The elbow of a laboratory robot arm has an open end with a circuit board and cables behind it. It needs a cover that a technician can remove.

Taking the housing's flat end face as zero:

- The housing is 120 mm across at that face, with a 4.5 mm wall.
- Three M3 threads, 6 mm deep, lie on a 55.75 mm radius at 60°, 180° and 300°.
- Board, plugs and cable loops stand out up to 27 mm, within a radius of 50 mm.
- Screws are driven from outside, along the joint's axis. Their heads must not stand proud.
- The cover carries no working load, only knocks from hands and racks.
- It is splashed and wiped daily, and should have no sharp corners.

Ten are needed a year.

Ten covers a year don't repay a mould, so this one is printed from PA12 powder. The process needs no supports inside the shell, and the nylon takes knocks. Paint closes its surface for wiping.

The shell is 31 mm high with a 2.5 mm top, leaving 28.5 mm inside for the 27 mm of cables. It tapers from 120 mm across at the rim to 110 mm, and a 5 mm radius rounds the outer edge.

Long screws from the top would need tall pillars and could rock. Instead, three wells sink the heads to 3 mm above the rim. With the gasket pressed to 0.5 mm, an M3 × 8 screw then has 4.5 mm in the 6 mm thread. Each well is 6.6 mm wide, clears a 5.5 mm head and opens through the side. The walls round it are 2.2 mm thick and stop 50.25 mm from the axis, just outside the cables' space.

A bare rim would let splashes through to the board, under the shell and down the screw holes. So a gasket of 1 mm closed-cell silicone sponge, cut to the rim and closed round each screw hole, is stuck to the rim and comes off with the cover. Once it touches the housing, one turn of each screw presses it by the thread's 0.5 mm pitch, to half its thickness, and thread lock holds the screws there. This lifts the shell by 0.5 mm, so the cables have 29 mm.

The wells cut through the rounded outer edge, and would leave square edges where hands wipe. Their mouths therefore have a 1 mm radius all round. A 0.3 mm radius in the corners of each well's floor lets it run on without a break. The floor stays flat to 58.6 mm from the axis, just past the heads' 58.5 mm.

The model, in FreeCAD:

```python
"""Joint cap 25."""

import math
import FreeCAD as App
import Part
from FreeCAD import Vector

UP = Vector(0, 0, 1)
CLEAR = {3: 3.4}
CAP_WALL = 2.5
CAP_BOSS = 8.5
TRIPOD = (60, 180, 300)
MEDIUM = {"r": 60, "cap": 31}


def polar(r, angle, z=0):
    return Vector(r * math.cos(math.radians(angle)), r * math.sin(math.radians(angle)), z)


def top_edge(shape):
    return max(shape.Edges, key=lambda e: e.CenterOfMass.z)


def slot(x1, x2, width, z):
    """A slot along x, with its ends' centres at x1 and x2."""
    w = width / 2
    outline = [
        Part.LineSegment(Vector(x1, -w, z), Vector(x2, -w, z)),
        Part.Arc(Vector(x2, -w, z), Vector(x2 + w, 0, z), Vector(x2, w, z)),
        Part.LineSegment(Vector(x2, w, z), Vector(x1, w, z)),
        Part.Arc(Vector(x1, w, z), Vector(x1 - w, 0, z), Vector(x1, -w, z)),
    ]
    return Part.Face(Part.Wire([c.toShape() for c in outline]))


def joint_cap(j, height):
    """Its rim is z = 0, and carries a gasket of 1 mm silicone sponge."""
    r = j["r"]
    screws = [polar(r - CAP_BOSS / 2, a) for a in TRIPOD]
    cap = Part.makeCone(r, r - 5, height)
    cap = cap.makeFillet(5, [top_edge(cap)])

    well = slot(r - CAP_BOSS / 2, r + CAP_BOSS / 2, 6.6, 3).extrude(UP * height)
    floor = [e for e in well.Edges if e.CenterOfMass.z < 3.01]
    well = well.makeFillet(0.3, floor)  # lets the mouth's rounding run on past the floor's corners
    for a in TRIPOD:
        cap = cap.cut(well.rotated(Vector(), UP, a))

    wells = [e for f in cap.Faces if f.Area < 1000 for e in f.Edges]  # the outside's faces are all larger
    outside = [e for f in cap.Faces if f.Area >= 1000 for e in f.Edges]
    mouths = [e for e in cap.Edges
              if any(e.isSame(o) for o in wells) and any(e.isSame(o) for o in outside)]
    cap = cap.makeFillet(1, mouths)  # hands wipe here

    hollow = Part.makeCone(r - CAP_WALL, r - 5 - CAP_WALL + 0.5, height - CAP_WALL)
    hollow = hollow.makeFillet(3, [top_edge(hollow)])
    hollow = hollow.rotated(Vector(), UP, TRIPOD[0])  # the cone's seam falls inside a boss
    boss = Part.makeBox(CAP_BOSS + 11, 11, height, Vector(r - (CAP_BOSS + 11) / 2, -11 / 2, 0))
    for a in TRIPOD:
        hollow = hollow.cut(boss.rotated(Vector(), UP, a))
    cap = cap.cut(hollow)

    for p in screws:
        cap = cap.cut(Part.makeCylinder((CLEAR[3] + 0.2) / 2, 3, p))
    return cap


def make_joint_cap_25():
    return joint_cap(MEDIUM, MEDIUM["cap"])


result = make_joint_cap_25()
Part.show(result)
```
